At each end of a row of AA cells, a contact must press on the last cell and pass its current to a soldered lead. Datum is the cell's axis at mid-length. The cell ends between 24.6 and 25.25 mm along the axis. The bay's roof lies 7.95 mm above it, with two 1.8 mm plastic pegs pointing down at 22 mm along and 3.7 mm to either side. Posts beside the cell's end, whose ribs begin 24.4 mm along, leave a 7.8 mm wide slot, and a rib on the cover begins 4.25 mm below the axis. The force should stay between 1.5 and 5 N, over many cell changes by children. 200,000 a year.

The cell's length varies by more than a millimetre, so the contact has to be a spring: 0.2 mm strip of spring-hard 301 stainless steel, nickel-plated so that the lead can be soldered. Soft strip would stay bent: 4 N at 7.8 mm below the roof stresses it to about 670 MPa.

A flange 7 × 11.2 mm lies against the roof. Its two 1.9 mm holes take the pegs, whose ends are then melted into heads that hold it there, and its free edge takes the lead. From it a finger 7 mm wide, 0.4 mm clear of the posts on each side, hangs past the cell's end and leans back on to it by 12°. A rounded crown touches the cell close to its axis. Below, the tip flares away, so a cell pushed in from underneath slides past, and it ends above the cover's rib.

The finger is formed 9° further in than it lies on a cell. I estimate 2 to 4 N, to be tested. Blanking and bending in one die suit the strip.

The model, in CadQuery:

```python
"""Terminal contact, as it lies on a cell.

x = 0 is 26.2 mm along from the cell's middle, and x runs outward; z = 0 is the bay's roof, 7.95 mm above the cell's axis.
"""

import math

import cadquery as cq

CONTACT_T, CONTACT_R, CONTACT_X, CONTACT_FLANGE, FINGER_W = 0.2, 0.8, 26.2, 9, 7
FLANGE_EDGE, FINGER_ROOT, FINGER_LEAN, FINGER_LONG, FINGER_FLARE, FINGER_TAIL = -2, -0.45, 12, 6.6, 50, 3  # as it lies on a cell
PEG_HOLE = 1.9
PEG_X = 22
PEG_PITCH = 7.4
TERMINAL_FINGERS = [0]


def contact_holes(fingers):
    return [(PEG_X - CONTACT_X, y + side * PEG_PITCH / 2) for y in fingers for side in (-1, 1)]


def contact_length(fingers):
    return fingers[-1] - fingers[0] + PEG_PITCH + 2 * PEG_HOLE


def direction(angle):
    return cq.Vector(math.cos(math.radians(angle)), math.sin(math.radians(angle)))


fingers = TERMINAL_FINGERS

mid = CONTACT_R + CONTACT_T / 2

# the finger's middle line, in x and z
leg_angle = -90 - FINGER_LEAN
tail_angle = leg_angle + FINGER_FLARE
leg_normal = direction(leg_angle + 90)
tail_normal = direction(tail_angle + 90)
knee = cq.Vector(FINGER_ROOT, -CONTACT_T / 2 - mid) + leg_normal * mid
leg = knee + direction(leg_angle) * FINGER_LONG
crown = leg + (leg_normal - tail_normal) * mid
tail = crown + direction(tail_angle) * FINGER_TAIL

# half the thickness to each side of it
leg_half = leg_normal * (CONTACT_T / 2)
tail_half = tail_normal * (CONTACT_T / 2)


def xz(point):
    return point.x, point.y


finger = (
    cq.Workplane("XZ")
    .moveTo(FLANGE_EDGE, 0)
    .lineTo(FINGER_ROOT, 0)
    .tangentArcPoint(xz(knee + leg_half), relative=False)
    .lineTo(*xz(leg + leg_half))
    .tangentArcPoint(xz(crown + tail_half), relative=False)
    .lineTo(*xz(tail + tail_half))
    .lineTo(*xz(tail - tail_half))
    .lineTo(*xz(crown - tail_half))
    .tangentArcPoint(xz(leg - leg_half), relative=False)
    .lineTo(*xz(knee - leg_half))
    .tangentArcPoint((FINGER_ROOT, -CONTACT_T), relative=False)
    .lineTo(FLANGE_EDGE, -CONTACT_T)
    .close()
    .extrude(FINGER_W / 2, both=True)
)

contact = (
    cq.Workplane("XY")
    .moveTo((FLANGE_EDGE - CONTACT_FLANGE) / 2, 0)
    .rect(CONTACT_FLANGE + FLANGE_EDGE, contact_length(fingers))
    .extrude(-CONTACT_T)
    .pushPoints(contact_holes(fingers))
    .hole(PEG_HOLE, CONTACT_T)
)
for y in fingers:
    contact = contact.union(finger.translate((0, y, 0)), clean=True)

result = contact
```
